This upright wall divides each tier of a battery cabinet and props the pan above, which brings up to 200 N. Sizes run from the cabinet's centre line (x), the front wall's outer face (y) and the tier's floor (z), in mm. Lying batteries press on its left face, at x 15, which must be flat. The floor has M4 studs at x 6.5, y 50, 235 and 420. The pan above, 1.5 thick, lies at z 147.3, with slots 21 x 2 at the same y. End walls at y 1.2 and 472.8 have M4 screws at x 6.5, z 68.7 and 88.7. On the right it needs M4 studs for a battery retainer (y 25.8 and 354.2, z 73.5), a fuse holder (y 134 and 246, z 131) and, in the upper tier, a breaker bracket (y 411.5, z 68.7 and 88.7). Battery leads cross round its rear end at z 46 and 111, and are tied on the right. 6,000 are made yearly.

A single sheet of 1.5 mm galvanised steel, punched and bent, does all of this. As a pinned strip 440 long and 147 high it buckles at about 12 kN (π²EI/L²), far above 200 N.

The foot turns left under the lying batteries and has 4.5 holes for the floor studs. Three tabs, 20 long and 1.5 high, enter the pan above and end flush with its floor.

The wall itself stops at y 446. Only a strip 36 high runs on to the rear wall, where it turns into an ear with two tapped collars. The leads pass above and below that strip. The front has the same ear.

Holes of 4 take pressed-in studs with flush heads, which keep the left face flat. Four bridges, pushed 4 out to the right, take cable ties. Both tiers use the same piece, so the bracket's two holes stay empty in the lower one.

The model, in FreeCAD:

```python
"""Partition. The wall between a tier's bays, which carries the pan above; an ear at each end screws to the walls. z = 0 is the floor."""

import math

import FreeCAD as App
import Part
from FreeCAD import Vector

WIDTH = 187
CASE_L = 475
FOOT_H = 21
COVER_T, WALL_T, PAN_T, BEND_R = 1, 1.2, 1.5, 1.2
BEND_SHARE = 0.8  # thicker sheet is bent on this share of its thickness
COLLAR_H = 1.2  # drawn and tapped collars: with the sheet, 3.4 turns of M4 or more, which bear more than a class 4.8 screw
M4 = 4
M4_CLEAR = 4.5
SIDES, TIERS = (-1, 1), (0, 1)
INNER_X = WIDTH / 2 - COVER_T
PANEL_Y = CASE_L - COVER_T  # outer face of the rear panel
FRONT_Y, REAR_Y = WALL_T, PANEL_Y - WALL_T  # inner faces of the two walls
BATTERY_L = 151
BATTERY_W = 65
BATTERY_H = 94
BATTERY_GAP = 0.8  # at both ends of each, so that a row of long cases goes in
BATTERY_PITCH = BATTERY_L + BATTERY_GAP
STRAP_T = 3
STRAP_X = INNER_X - PAN_T - STRAP_T
FILM_T = 0.25
PAD_SQUEEZED = 8.75
CUSHION_T = 3
CUSHION_PLAY = 0.6
TRAY_H = 13.7
LID_X = FILM_T + PAD_SQUEEZED - STRAP_X
PARTITION_X = LID_X + BATTERY_H
PAD_UP = TRAY_H + BATTERY_W  # where the two layers of lying batteries meet
BAY_H = TRAY_H + 2 * BATTERY_W + CUSHION_PLAY + CUSHION_T
PAIR_Y = 190
RETAINER_T = 2
RETAINER_UP = 73.5
RETAINER_L = 2 * BATTERY_PITCH + BATTERY_GAP
RETAINER_HOLE_X = RETAINER_L / 2 + 12
HOLDER_HOLE_X = 56
HOLDER_UP = 131
SHOULDER_D = 44
BREAKER_Z = 250
DIN_H = 7.5
DIN_FACE_Y = PANEL_Y + 4 - SHOULDER_D  # face of the breaker's rail; the breaker's shoulders stand 4 out of the rear panel
BRACKET_Y = DIN_FACE_Y - DIN_H
PAN_ZS = [FOOT_H + k * (PAN_T + BAY_H) for k in range(3)]
FLOOR_ZS = [PAN_ZS[tier] + PAN_T for tier in TIERS]
PARTITION_YS, PARTITION_FLANGE, PARTITION_SCREW_X = (6, 446), 16, PARTITION_X - 8.5  # the leads pass behind it
EAR_H, EAR_SCREW_PITCH = 36, 20
TAB_L, TAB_YS = 20, (50, 235, 420)  # tabs on its top edge, over the studs of its foot
BRIDGE_L, BRIDGE_W, BRIDGE_H, BRIDGES = 22, 4, 4, ((425, 36), (425, 116), (320, HOLDER_UP), (372, 122))  # for cable ties
X, Y, Z = Vector(1, 0, 0), Vector(0, 1, 0), Vector(0, 0, 1)


def facing(way, *points):
    """Each point, paired with the direction way."""
    return [(Vector(*point), way) for point in points]


def grid(columns, rows, pitch_u, pitch_v, u=0, v=0):
    return [(u + (i - (columns - 1) / 2) * pitch_u, v + (j - (rows - 1) / 2) * pitch_v) for i in range(columns) for j in range(rows)]


def bend_radius(t):
    return max(BEND_R, BEND_SHARE * t)


def folded(t, way, start, end, *corners):
    """Sheet t thick, bent square at the corners of its middle line, from start to end along way."""
    points = [Vector(*corner) + way * start for corner in corners]
    r = bend_radius(t) + t / 2
    edges = []
    at = points[0] - way.cross((points[1] - points[0]).normalize()) * (t / 2)
    for path in (points, points[::-1]):  # out along one face of the sheet, back along the other
        runs = [(b - a).normalize() for a, b in zip(path, path[1:])]
        first = path[0] + way.cross(runs[0]) * (t / 2)
        last = path[-1] + way.cross(runs[-1]) * (t / 2)
        edges.append(Part.makeLine(at, first))
        at = first
        for p, u, v in zip(path[1:-1], runs, runs[1:]):
            centre = p + (v - u) * r
            a = p - u * r + way.cross(u) * (t / 2)
            b = p + v * r + way.cross(v) * (t / 2)
            middle = centre + (u - v).normalize() * (a - centre).Length
            edges += [Part.makeLine(at, a), Part.Arc(a, middle, b).toShape()]
            at = b
        edges.append(Part.makeLine(at, last))
        at = last
    return Part.Face(Part.Wire(edges)).extrude(way * (end - start))


def drilled(sheet, places, d, depth):
    """The sheet with a hole at each place, half its depth to either side."""
    return sheet.cut([Part.makeCylinder(d / 2, depth, point - way * (depth / 2), way) for point, way in places])


def collars(sheet, places, d, t):
    """Tapped collars, drawn up out of the face that the places lie on."""
    sheet = sheet.multiFuse([Part.makeCylinder((d + t) / 2, COLLAR_H, point, way) for point, way in places])
    return drilled(sheet, places, d, 2 * t + 0.2)


def holes(sheet, places, d):
    return drilled(sheet, places, d, 2 * RETAINER_T + 0.2)


def bridged(sheet, t, points):
    """The sheet with a tie bridge at each point, which lies on the sheet's middle: the bridge runs along y and rises along x."""
    outer, inner = [], []
    for face, blocks in ((t / 2, outer), (-t / 2, inner)):
        foot = BRIDGE_L / 2 + face * math.tan(math.radians(45 / 2))
        top = foot - BRIDGE_H
        for x, y, z in points:
            low, high, z0 = x + face, x + face + BRIDGE_H, z - BRIDGE_W / 2
            outline = Part.makePolygon([
                Vector(low, y - foot, z0),
                Vector(low, y + foot, z0),
                Vector(high, y + top, z0),
                Vector(high, y - top, z0),
                Vector(low, y - foot, z0),
            ])
            blocks.append(Part.Face(outline).extrude(Z * BRIDGE_W))
    return sheet.multiFuse(outer).cut(inner).removeSplitter()


def ear_screws(y, floor=0):
    return [(PARTITION_SCREW_X, y, floor + PAD_UP + s * EAR_SCREW_PITCH / 2) for s in SIDES]


def bay_studs(half, up):
    return [(PAIR_Y + s * half, up) for s in SIDES]


FLOOR_STUDS = [(PARTITION_SCREW_X, y, 0) for y in TAB_YS]
RETAINER_STUDS, HOLDER_STUDS = bay_studs(RETAINER_HOLE_X, RETAINER_UP), bay_studs(HOLDER_HOLE_X, HOLDER_UP)
BRACKET_STUDS = grid(1, 2, 0, EAR_SCREW_PITCH, BRACKET_Y - 15, BREAKER_Z - FLOOR_ZS[1])

m, x, tip = PAN_T / 2, PARTITION_X + PAN_T / 2, PARTITION_X - PARTITION_FLANGE
wall = folded(PAN_T, Y, *PARTITION_YS, (x, 0, BAY_H), (x, 0, m), (tip, 0, m))
ears = folded(PAN_T, Z, PAD_UP - EAR_H / 2, PAD_UP + EAR_H / 2, (tip, FRONT_Y + m, 0), (x, FRONT_Y + m, 0), (x, REAR_Y - m, 0), (tip, REAR_Y - m, 0))
tabs = [Part.makeBox(PAN_T, TAB_L, PAN_T, Vector(PARTITION_X, y - TAB_L / 2, BAY_H)) for y in TAB_YS]
wall = wall.multiFuse([ears] + tabs).removeSplitter()
wall = collars(wall, facing(Y, *ear_screws(FRONT_Y + PAN_T)) + facing(-Y, *ear_screws(REAR_Y - PAN_T)), M4, PAN_T)
wall = holes(wall, facing(Z, *FLOOR_STUDS), M4_CLEAR)
wall = holes(wall, facing(X, *[(x, y, z) for y, z in RETAINER_STUDS + HOLDER_STUDS + BRACKET_STUDS]), M4)

result = bridged(wall, PAN_T, [(x, y, z) for y, z in BRIDGES])
Part.show(result)
```
